All cables from the control cabinet plug into the rear of the robot's base. This part carries the two bulkhead connectors and closes the box behind them.

- Power connector: flange 140 x 43 mm, four M4 screws at 130 x 32; its body behind the flange is 111 x 34 mm and 24 deep.
- Signal connector: flange 93 x 43 mm, M4 screws at 83 x 32; body 64 x 34 mm, also 24 deep.
- Box: opening 270 x 74 mm, with foam in a rebate 6.5 mm wide round it, on a flat pad of 332 x 124 mm.

The connectors' flanges have their own gaskets. Fitters push and pull the plugs by hand, often, and reach past the edges without gloves. The connectors are fitted from outside, after your part is on the box. IP54. We need 150 a year.

Since the connectors go on from outside with the panel already in place, nuts behind it would be awkward to hold. Their M4 screws therefore get threads in the sheet itself. At 4 mm there are nearly six turns of thread; 2 mm would give fewer than three. The same thickness resists the pull of the plugs.

S235 sheet is cut by laser to 326 x 120 mm, 2 to 3 mm inside the pad. Two windows, 113 x 36 and 66 x 36 mm, clear the connector bodies by 1 mm all round. They are placed so that 16.5 mm remains between the two flanges, and both bodies drop inside the box's opening.

Six M6 screws, three along each long side 150 mm apart, press the plate onto the iron. Their holes lie outside the foam's rebate, by about 3 mm along the long sides. The outer rim has a 0.4 mm chamfer where hands pass.

The model, in FreeCAD:

```python
"""Panel."""

import FreeCAD as App
import Part
from FreeCAD import Vector

EDGE_BREAK = 0.4  # chamfer on milled edges and at the mouths of holes, where a hand meets them
CLEARANCE = {3: 3.4, 4: 4.5, 5: 5.5, 6: 6.6, 8: 9, 10: 11, 12: 13.5, 16: 17.5}


def rod(d, start, end, x, y):
    return Part.makeCylinder(d / 2, end - start, Vector(x, y, start))


def slab(xs, ys, radius, thickness):
    """A flat piece on z = 0 between the given limits, with rounded corners."""
    (x0, x1), (y0, y1) = xs, ys
    box = Part.makeBox(x1 - x0, y1 - y0, thickness, Vector(x0, y0, 0))
    upright = [e for e in box.Edges if e.BoundBox.ZLength > thickness / 2]
    return box.makeFillet(radius, upright)


def grid(xs, ys):
    return tuple((x, y) for x in xs for y in ys)


PANEL_SPOTS = grid((-150, 0, 150), (-50, 50))
PANEL_THICKNESS = 4

# heavy-duty connectors: length, place along the panel
POWER_SOCKET = (140, -55)
SIGNAL_SOCKET = (93, 78)

panel = slab((-163, 163), (-60, 60), 8, PANEL_THICKNESS)
rim = [e for e in panel.Edges if e.CenterOfMass.z > PANEL_THICKNESS - 0.01]
panel = panel.makeChamfer(EDGE_BREAK, rim)

cuts = [rod(CLEARANCE[6], -1, PANEL_THICKNESS + 1, x, y) for x, y in PANEL_SPOTS]
for length, u in (POWER_SOCKET, SIGNAL_SOCKET):
    cuts.append(slab((u - length / 2 + 13.5, u + length / 2 - 13.5), (-18, 18), 3, PANEL_THICKNESS))
    for x, y in grid((u + 5 - length / 2, u + length / 2 - 5), (-16, 16)):
        cuts.append(rod(4, -1, PANEL_THICKNESS + 1, x, y))

result = panel.cut(cuts)
Part.show(result)
```
